- Pairs of these posts hold a small round sensor board above a friction lock. 80 a year.
- Each stands in a reamed 4 mm hole in the lock's base plate, 11.2 mm from the axis, and is bonded there. The plate's top is 7 mm above its back face, and the hole may go right through.
- Two sizes of lock use the post: the board's underside is 34.5 mm above the plate's back face in one, 32 mm in the other.
- A moving cone slides past each post through a 4.4 mm hole and must not touch it.
- The board is 1.2 mm thick and is held on the post's end by an M2 x 4 screw.
- Load: the board's weight, and the push along the post when plugs go in. The lock's torque goes elsewhere.

One length can serve both locks if the plate's holes take up the difference. At 32 mm long, the post stands 4.5 mm deep in the taller lock. In the shorter one it goes through all 7 mm of the plate. That makes one piece to stock in place of two.

The post is turned from 303 stainless bar and ground to 3.97 mm. The 0.03 mm left in the reamed hole is room for the retaining compound. A straight, true post also keeps its 0.2 mm of clearance all round where the cone passes.

The end has an M2 thread 4.5 mm deep. The screw reaches 2.8 mm into it, and about 1 mm of wall is left round the thread, enough for a board of a few grams. Both ends are chamfered, the lower one by 0.4 mm to lead it into its hole.

The model, in FreeCAD:

```python
"""Guide post; z runs from its lower end, which lies 2.5 above the plate's back face in the taller lock and level with it in the shorter one."""

import FreeCAD as App
import Part
from FreeCAD import Vector

SLIP = 0.03  # off a spigot or sliding shaft
EDGE = 0.4  # lead-in and broken edges
PITCH = 0.4  # M2

POST_D = 4
POST_L = 32

GUIDE_POST = Part.makeCylinder((POST_D - SLIP) / 2, POST_L)
for z, size in ((0, EDGE), (POST_L, 0.3)):
    rim = [e for e in GUIDE_POST.Edges if abs(e.CenterOfMass.z - z) < 0.01]
    GUIDE_POST = GUIDE_POST.makeChamfer(size, rim)

d = 2
depth = 4.5
drilled = depth + 2.5 * PITCH  # Depth of the full diameter of the drill.
thread = Part.makeCylinder(d / 2, depth, Vector(0, 0, POST_L - depth))
drill = Part.makeCylinder((d - PITCH) / 2, drilled, Vector(0, 0, POST_L - drilled))

result = GUIDE_POST.cut(thread).cut(drill)
Part.show(result)
```
